This part is the floor on which a pneumatic weighing unit is built. Distances run from the neck's axis. A neck hub with a 24 mm spigot stands on top and an 80 × 50 mm frame block sits below, clamped by four M8 at (±27, ±16). Six air tubes come down through the hub's 18 mm bore and on through the plate. A load cell stands 123 mm ahead on four M5 on a 32 mm circle; its 10 mm rod passes through, and it pulls up with 227 N. A valve block hangs from two M5, 165.5 mm ahead and 28 mm each side. M6 stop screws are needed 63 mm ahead, and 45 mm behind at ±30 mm; the rear pair takes 1600 N upwards. A 6 mm and a 4 mm tube pass 68 mm ahead, 26 mm aside. Covers leave 120 mm of width, from 175.5 mm ahead to 69.5 mm behind. 40 a year.

All the neighbours meet on two parallel faces, so a flat plate does the job: 6061-T6, 10 mm thick, laser-cut to 119 × 244 mm. It fills the covers with 0.5 mm to spare all round. The holes are made on the mill, because most are narrower than the plate is thick, which a laser cuts rough and tapered, and the hub seat is reamed.

Ahead of the frame block the load cell acts on a 98 mm overhang. 227 N × 98 mm = 22 N m, which is 11 MPa in the full section, with about 0.1 mm of bending. Behind the block the stop screws act 20 mm out: 1600 N × 20 mm gives 16 MPa. The 10 mm also gives the M6 stop screws a full thread, so they can be set from above.

Only the 24 mm hub seat is reamed, as it centres the neck. The rod has a 14 mm hole and never touches it. The tubes share another 14 mm hole, chamfered 0.5 mm at both edges. Both tubes bend at the lower one, where a sharp edge would chafe them, so the plate is turned over once for that chamfer.

The part in build123d (millimetres):

```python
"""Deck plate, the right way up.

The origin is the middle of its underside; ahead is -y, and the neck's axis stands at y = 53.
The constants for places along y count from the line of the rear stop screws, which is y = 98 on the plate.
"""

import functools
import math
from typing import NamedTuple
from build123d import *

Z, NZ = (0, 0, 1), (0, 0, -1)
SIDES = (-1, 1)
COARSE = {4: 0.7, 5: 0.8, 6: 1, 8: 1.25, 10: 1.5}  # pitch by thread size
CLEAR = {4: 4.5, 5: 5.5, 6: 6.6, 8: 9, 10: 11, 12: 13.5}  # clearance hole by thread size
LEAD = 0.5  # lead-in chamfer of bores and spigots


class Bore(NamedTuple):
    """A drilled hole; depth is that of its full diameter."""

    at: tuple
    along: tuple
    d: float
    depth: float
    tap: float = 0
    pitch: float = 0
    thread: float = 0  # length of the thread
    ream: bool = False
    sink: float = 0  # diameter of the countersink
    head: tuple = ()  # diameter and depth of the counterbore


def tapped(at, along, size, thread, depth=None):
    """A coarse thread in a hole that is drilled two pitches deeper."""
    pitch = COARSE[size]
    return Bore(at, along, round(size - pitch + 0.01, 1), depth or thread + 2 * pitch, size, pitch, thread)


def reamed(at, along, d, depth):
    return Bore(at, along, d, depth, ream=True, sink=round(d) + 2 * LEAD)


def corners(x, y):
    return [(i * x, j * y) for i in SIDES for j in SIDES]


def circle_of(d, count, start=0):
    turns = [math.radians(start + 360 * k / count) for k in range(count)]
    return [(d / 2 * math.cos(t), d / 2 * math.sin(t)) for t in turns]


AXIS_Y = -45  # the neck's axis
CELL_Y = -168  # load cell
DECK_T = 10
FRAME_W = 80
NECK_SCREWS = corners(27, 16)
LOW_STOP_X = 30
HIGH_STOP_Y = -108
COVER_T = 1.5
COVER_FRONT, COVER_BACK = -222, 26
STANDOFF_L = 20
COVER_X = FRAME_W / 2 + STANDOFF_L + COVER_T
COVER_L, COVER_Y = COVER_BACK - COVER_FRONT, (COVER_BACK + COVER_FRONT) / 2
DECK_W, DECK_L, DECK_R = 2 * (COVER_X - COVER_T) - 1, COVER_L - 2 * COVER_T - 1, 4
HUB_PILOT_D = 24
ROD_HOLE = 14
DECK_WAY, DECK_WAY_D = (26, -113), 14  # for the load cell's two tubes
CELL_FOOT_SCREWS = circle_of(32, 4, 45)
BLOCK_T = 20
BLOCK_Y = COVER_FRONT + COVER_T + BLOCK_T
BLOCK_HANG_X = 28
DECK_HOLES = [Bore((x, y + AXIS_Y - COVER_Y, DECK_T), NZ, CLEAR[8], DECK_T + 1) for x, y in NECK_SCREWS]
DECK_HOLES += [Bore((x, y + CELL_Y - COVER_Y, DECK_T), NZ, CLEAR[5], DECK_T + 1) for x, y in CELL_FOOT_SCREWS]
DECK_HOLES += [Bore((s * BLOCK_HANG_X, BLOCK_Y - BLOCK_T / 2 - COVER_Y, DECK_T), NZ, CLEAR[5], DECK_T + 1) for s in SIDES]
DECK_HOLES += [reamed((0, AXIS_Y - COVER_Y, DECK_T), NZ, HUB_PILOT_D, DECK_T + 2), Bore((0, CELL_Y - COVER_Y, DECK_T), NZ, ROD_HOLE, DECK_T + 1),
               tapped((0, HIGH_STOP_Y - COVER_Y, DECK_T), NZ, 6, DECK_T + 2), Bore((DECK_WAY[0], DECK_WAY[1] - COVER_Y, DECK_T), NZ, DECK_WAY_D, DECK_T + 1, sink=DECK_WAY_D + 2 * LEAD)]
DECK_HOLES += [tapped((s * LOW_STOP_X, -COVER_Y, DECK_T), NZ, 6, DECK_T + 2) for s in SIDES]
DECK_HOLES += [Bore((DECK_WAY[0], DECK_WAY[1] - COVER_Y, 0), Z, DECK_WAY_D, 0, sink=DECK_WAY_D + 2 * LEAD)]  # lower edge of the tubes' hole, where they bend


def outline(points):
    """A polygon in the plane of its sketch; a third number rounds that corner."""
    edges, ends = [], []
    for before, here, after in zip([points[-1], *points], points, [*points[1:], points[0]]):
        p = Vector(*here[:2])
        a, b = (Vector(*before[:2]) - p).normalized(), (Vector(*after[:2]) - p).normalized()
        r, half = (here[2] if len(here) > 2 else 0), math.radians(a.get_angle(b)) / 2
        ends.append((p + a * r / math.tan(half), p + b * r / math.tan(half)))
        if r:
            edges.append(Edge.make_three_point_arc(ends[-1][0], p + (a + b).normalized() * (r / math.sin(half) - r), ends[-1][1]))
    edges += [Edge.make_line(a[1], b[0]) for a, b in zip(ends, [*ends[1:], ends[0]]) if (a[1] - b[0]).length > 1e-6]
    face = Face(Wire(edges))
    return face if face.normal_at().Z > 0 else -face


def section(points):
    """The half section of a round piece, from (diameter, z) corners."""
    return Plane.XZ * outline([(p[0] / 2, *p[1:]) for p in points])


@functools.cache
def drill_body(b):
    """What drill, tap, counterbore and countersink take out, along z."""
    wide = b.tap or b.d
    points = [(0, 0)]
    if b.head:
        points += [(b.head[0], 0), b.head, (wide, b.head[1])]
    elif b.sink:
        points += [(b.sink, 0), (wide, (b.sink - wide) / 2)]
    else:
        points += [(wide, 0)]
    if b.tap:
        points += [(b.tap, b.thread), (b.d, b.thread)]
    if b.depth > b.thread:
        points += [(b.d, b.depth)]
    with BuildPart() as body:
        revolve(section([*points, (0, b.depth + 0.3 * b.d)]), Axis.Z)
    return body.part


def drill(bores):
    """Drills the holes into the piece that is being built."""
    add([Plane(b.at, z_dir=b.along) * drill_body(b._replace(at=(), along=())) for b in bores], mode=Mode.SUBTRACT)


with BuildPart() as deck:
    with BuildSketch():
        RectangleRounded(DECK_W, DECK_L, DECK_R)
    extrude(amount=DECK_T)
    drill(DECK_HOLES)

result = deck.part
```
